This piece hangs a swivelling hook under a crane's arm. It swings on a level pin, which is your datum.

The pin is 20 mm and turns in a bought bronze bush, 26 mm outside and 30 mm long. The lugs that hold the pin stand 32 mm apart, and the arm's end comes within 40 mm of the pin's axis. The hook has a 12 mm shank that turns on a thrust bearing, 26 mm across and 9 mm high, under an M12 nut 10.8 mm high. The bearing's underside lies 50 mm below the pin; the shank's top end reaches to 24.5 mm below it. The hook's shoulder starts 60.5 mm below.

It carries 2.94 kN, and 7 kN if the overload guard fails. 120 a year.

The carrier is a small stirrup: a bush above, a window for bearing and nut, and a floor that the hook hangs from.

It is 30 mm thick, as long as the bush, with 1 mm to each lug. Round the pin it has a 25 mm radius, so it swings clear of the arm's end. The window is 38 × 30 mm. The 26 mm bearing goes in from the side, and the shank's end keeps 4.5 mm of headroom. Seven millimetres remain under the bush.

The floor is the weak section. It is 10 mm thick with a 12.2 mm hole; taken as a beam over 38 mm it sees about 94 MPa at rated load and 224 at 7 kN. C45 bears that. The two 6 mm side walls see 8 MPa of plain pull. They are one piece with the floor, so they also take about a third of its clamped-end moment of 14 Nm: some 5 Nm, or 28 MPa. That makes 36 MPa at rated load and 86 at 7 kN, still well below the floor.

It is milled from a block in two set-ups and drilled; 120 a year don't pay for a forging die. Tumbling rounds the edges, and it is blackened.

The model, in build123d:

```python
"""Hook carrier. The pin's axis is z, and y points up."""

import math
from build123d import *

FAR = (0, 1, 0)
SEAT_FIT = 0.01  # the bush's seat is this much under its 26 mm, for a press fit
HOOK_BUSH = (20, 26, 30)
CARRIER_W, CARRIER_T, CARRIER_DROP, CARRIER_FLOOR, CARRIER_WINDOW = 50, 30, 60, 10, (38, 30)


def facing(at, way, x_dir=None):
    return Plane(origin=at, x_dir=x_dir, z_dir=way).location


def drilled(at, along, d, depth, **more):
    return {"at": at, "along": along, "d": d, "depth": depth, **more}


def through(at, along, d, wall, **more):
    return drilled(at, along, d, wall + math.ceil(0.3 * d + 1), **more)


def cutters(holes):
    """What drill, tap, reamer and countersink take out."""
    solids = []
    for h in holes:
        r = h.get("ream", h["d"]) / 2
        mouth = [(r, 0)]
        if "tap" in h:
            mouth = [(h["tap"] / 2, 0), (h["tap"] / 2, h["tap_depth"]), (r, h["tap_depth"])]
        elif "countersink" in h:
            mouth = [(h["countersink"] / 2, 0), (r, h["countersink"] / 2 - r)]
        with BuildPart() as tool:
            with BuildSketch(Plane.XZ):
                Polygon((0, 0), *mouth, (r, h["depth"] - 0.6 * r), (0, h["depth"]), align=None)
            revolve(axis=Axis.Z)
        solids.append(facing(h["at"], h["along"]) * tool.part.solid())
    return solids


HOOK_SEAT = CARRIER_FLOOR - CARRIER_DROP
CARRIER_HOLES = [through((0, -CARRIER_DROP, 0), FAR, 12.2, CARRIER_FLOOR)]


def hook_carrier_outline():
    with BuildSketch() as s:
        Circle(CARRIER_W / 2)
        Rectangle(CARRIER_W, CARRIER_DROP, align=(Align.CENTER, Align.MAX))
        fillet(s.vertices().group_by(Axis.Y)[0], 10)
        Circle((HOOK_BUSH[1] - SEAT_FIT) / 2, mode=Mode.SUBTRACT)
        with Locations((0, HOOK_SEAT + CARRIER_WINDOW[1] / 2)):
            RectangleRounded(*CARRIER_WINDOW, 5.5, mode=Mode.SUBTRACT)
    return s.sketch


with BuildPart() as p:
    extrude(hook_carrier_outline(), CARRIER_T / 2, both=True)
    add(cutters(CARRIER_HOLES), mode=Mode.SUBTRACT)

result = p.part
```
